Two scissor bars of a folding frame pivot on this bracket, which sits on a post while a square riser of 18 mm slides freely through it. Take the riser's axis at the bracket's foot as datum, z up: the post's flat face lies at y 13.5 and offers 4 mm rivet holes at x 0 and 26, z −12 and 41. One bar turns on a 6 mm pin along y at x −35, y 38.6; the other on a pin along x at x 25, y −35; both pins are at z 18.5. The bars are 20 mm wide and 12 mm thick, end square 10 mm past their pins, and swing from 35° to 83° above level. People lean on the rim above or lift by it, which brings about 100 N to the corner. Outdoor use, 40,000 brackets a year.

Two pivots at right angles, a passage and a mounting face would take several bent parts in metal. At 40,000 a year one moulding in PA6-GF30 is simpler, with slides forming the pivot holes.

Each bar sits in a slot 12.7 mm wide, held on both sides so that the pin isn't bent over a single wall. The floor is 3.5 mm thick, which puts it 15 mm under the pins. A square bar end swings its corner at √(10² + 10²) = 14.1 mm and so just clears it. Gussets 2.8 mm thick tie the two clevises to the box round the riser.

The riser's opening is 24 x 22.9 mm, at least 1.9 mm clear on every side, because this bracket isn't meant to guide it. The heads of the two rivets at x 0 take up much of that, for they stand 1.7 mm off the strap. On a strap thinned by its draft alone, to 2.5 mm, they would leave only about 0.3 mm at z −12, where the play in the riser's guides higher up the post lets it sway by 0.5 mm, so it could rub. From z −7 down the strap is therefore 2 mm thick, which leaves 13.5 − 2 − 1.7 − 9 = 0.8 mm. At z 41 the draft has brought the strap down to 2.2 mm, which leaves 0.6 mm, and the riser sways less there, nearer its guides.

The strap, 2.6 mm thick and 2 mm at its lower rivets, lies flat on the post and spreads four rivets over 26 x 53 mm. The 100 N at the side pin, 48 mm from their middle, then puts about 56 N on the most loaded one, which is light: 56 / (4 x 2) = 7 MPa where the strap is thinned.

CAD program (CadQuery, mm):

```python
"""Lower bracket."""

import math
import cadquery as cq

DRAFT = 0.6  # least draft of mouldings, degrees
ROOT, UPRIGHT = 1.3, 1.6  # inside radii of loaded mouldings, at a wall's foot and between two walls
PIN_HOLE = 6.2  # for the 6 mm pivot rivets
BLIND_HOLE = 4.1  # for the 4 mm blind rivets
POST_Y = 259.5  # middle of a post
POST_DEPTH = 50
SPAN = 372  # pivot to pivot across one cross, open
BAR_T = 12
BAR_END = 10
WASHER_T = 1.6
LUG_REACH = 35  # riser's axis to a pivot
INNER, OUTER = 25, 25 + BAR_T + WASHER_T  # riser's axis to the two layers of bars
RISER_Y = SPAN / 2 + LUG_REACH
POST_GAP = POST_Y - POST_DEPTH / 2 - RISER_Y  # riser's axis to the post's inner face
CLEVIS_W, CLEVIS_SLOT, CLEVIS_PIN, CLEVIS_HIGH = 20.4, 12.7, 18.5, 28.5
BRACKET_BACK, BRACKET_WALL = 18.3, 3.5
BRACKET_RIVETS = [(u, w) for u in (0, 26) for w in (-12, 41)]  # along the post and up, from the bracket's floor
STRAP_T, GUSSET_T = 2.6, 2.8
SEAT_T, SEAT_TOP = 2, -7  # the strap is thinner at its lower rivets, so that the riser clears their heads


def rect(x0, x1, y0, y1, r=0):
    """Corners of a rectangle. A corner is (x, y, radius); outlines run anticlockwise."""
    return [(x0, y0, r), (x1, y0, r), (x1, y1, r), (x0, y1, r)]


def bends_of(corners):
    """Each corner's point, radius and the unit vectors to its two neighbours."""
    points = [cq.Vector(x, y, 0) for x, y, _ in corners]
    for k, (_, _, r) in enumerate(corners):
        p, following = points[k], points[(k + 1) % len(points)]
        yield p, r, (points[k - 1] - p).normalized(), (following - p).normalized()


def inset(corners, by):
    out = []
    for p, r, back, on in bends_of(corners):
        turn = on.cross(back).z
        way = 1 if turn > 0 else -1
        q = p + (back + on) * (by / turn)
        out.append((q.x, q.y, r - way * by if r else 0))
    return out


def outline(corners, z=0):
    """The wire of an outline at height z."""
    sketch = cq.Workplane("XY", origin=(0, 0, z))
    for k, (p, r, back, on) in enumerate(bends_of(corners)):
        half = back.getAngle(on) / 2
        start = p + back * (r / math.tan(half))
        sketch = sketch.lineTo(start.x, start.y) if k else sketch.moveTo(start.x, start.y)
        if r:
            middle = p + (back + on).normalized() * (r / math.sin(half) - r)
            end = p + on * (r / math.tan(half))
            sketch = sketch.threePointArc((middle.x, middle.y), (end.x, end.y))
    return sketch.close().val()


def lean(run):
    """What a moulded wall leans by over that run."""
    return abs(run) * math.tan(math.radians(DRAFT))


def taper(corners, z0, z1):
    """A drafted extrusion that has its size at z0 and narrows toward z1."""
    wires = [outline(corners, z0), outline(inset(corners, lean(z1 - z0)), z1)]
    return cq.Workplane(obj=cq.Solid.makeLoft(wires, True))


def pocket(corners, floor, mouth):
    """The hollow that has its size at the floor and widens toward the mouth."""
    wires = [outline(corners, floor), outline(inset(corners, -lean(mouth - floor)), mouth)]
    return cq.Workplane(obj=cq.Solid.makeLoft(wires, True))


# A box round the riser with a clevis for a side bar and one for an end bar, each in its layer
side, end = OUTER, INNER
far_u, far_v = 33, POST_GAP - 0.5
back, face, tip, half = -BRACKET_BACK, BRACKET_WALL - BRACKET_BACK, -LUG_REACH - BAR_END, CLEVIS_W / 2

piece = taper(
    [
        (back, back, 4),
        (end - half, back, UPRIGHT),
        (end - half, tip, 1),
        (end + half, tip, 1),
        (end + half, face, 1),
        (far_u, face, 0.5),
        (far_u, far_v, 2),
        (face, far_v, 0.5),
        (face, side + half, 2),
        (tip, side + half, 1),
        (tip, side - half, 1),
        (back, side - half, UPRIGHT),
    ],
    0,
    CLEVIS_HIGH,
)

# Gussets between the box and the clevises
side_gusset = [(back + 1, back + 4), (back + 1, side - half + 1), (-LUG_REACH, side - half + 1)]
end_gusset = [(back + 4, back + 1), (end - half + 1, -LUG_REACH), (end - half + 1, back + 1)]
for corners in (side_gusset, end_gusset):
    piece = piece.union(cq.Workplane("XY").polyline(corners).close().extrude(GUSSET_T))

# Clevis slots, rounded at the foot of their walls but not at their open ends
side_slot = rect(tip - 3, back, side - CLEVIS_SLOT / 2, side + CLEVIS_SLOT / 2, UPRIGHT)
end_slot = rect(end - CLEVIS_SLOT / 2, end + CLEVIS_SLOT / 2, tip - 3, back, UPRIGHT)
for corners in (side_slot, end_slot):
    piece = piece.cut(pocket(corners, BRACKET_WALL, CLEVIS_HIGH))
piece = piece.edges(
    cq.selectors.BoxSelector((tip + 1, tip + 1, BRACKET_WALL - 0.01), (60, 60, BRACKET_WALL + 0.01))
).fillet(ROOT)


def at_gusset_root(edge):
    """Whether an edge runs along a wall on top of a gusset, unlike the gusset's slanting free edge."""
    box = edge.BoundingBox()
    return abs(edge.Center().z - GUSSET_T) < 0.01 and min(box.xlen, box.ylen) < 3


piece = piece.edges().filter(at_gusset_root).fillet(ROOT)

# Bevelled upper corners of the clevises
corner = [(tip - 1, CLEVIS_HIGH - 7), (tip + 7, CLEVIS_HIGH + 1), (tip - 1, CLEVIS_HIGH + 1)]
piece = piece.cut(cq.Workplane("XZ").polyline(corner).close().extrude(-60))
piece = piece.cut(cq.Workplane("YZ").polyline(corner).close().extrude(60))

# Pivot holes
reach = CLEVIS_W / 2 + 1
for plane, origin in (("XZ", (-LUG_REACH, side, CLEVIS_PIN)), ("YZ", (end, -LUG_REACH, CLEVIS_PIN))):
    piece = piece.cut(cq.Workplane(plane, origin=origin).circle(PIN_HOLE / 2).extrude(reach, both=True))

# Hollow of the box
strap_back = POST_GAP - STRAP_T
hollow = rect(face + 0.2, 30, face + 0.2, strap_back + lean(BRACKET_WALL), UPRIGHT)
piece = piece.cut(pocket(hollow, BRACKET_WALL, CLEVIS_HIGH))
piece = piece.edges(
    cq.selectors.BoxSelector((face - 1, face - 1, BRACKET_WALL - 0.01), (31, POST_GAP, BRACKET_WALL + 0.01))
).fillet(ROOT)
piece = piece.cut(pocket(rect(-12, 12, -12, strap_back, 1), 0, BRACKET_WALL + 2 * ROOT))  # the riser passes freely

# The flat-backed plate by which the bracket is riveted to its post
u0, u1, low, high = -11, 33.5, -19, 48
for z in (low, high):
    piece = piece.union(taper(rect(u0, u1, strap_back, POST_GAP + 3), 0, z))
piece = piece.cut(
    cq.Workplane("XY").box(u1 - u0 + 2, 4, high - low, centered=False).translate((u0 - 1, POST_GAP, low))
)

step = SEAT_TOP + ROOT  # the step's rounded corner ends at SEAT_TOP
seat = (
    cq.Workplane("YZ", origin=(u0 - 1, 0, 0))
    .polyline(
        [
            (strap_back - 1, low - 1),
            (POST_GAP - SEAT_T + lean(step - low + 1), low - 1),
            (POST_GAP - SEAT_T, step),
            (strap_back - 1, step),
        ]
    )
    .close()
    .extrude(u1 - u0 + 2)
    .edges("|X")
    .edges(">Z")
    .edges(">Y")
    .fillet(ROOT)
)
piece = piece.cut(seat)

rivets = (
    cq.Workplane("XZ", origin=(0, strap_back, 0))
    .pushPoints(BRACKET_RIVETS)
    .circle(BLIND_HOLE / 2)
    .extrude(-STRAP_T)
)
result = piece.cut(rivets)
```
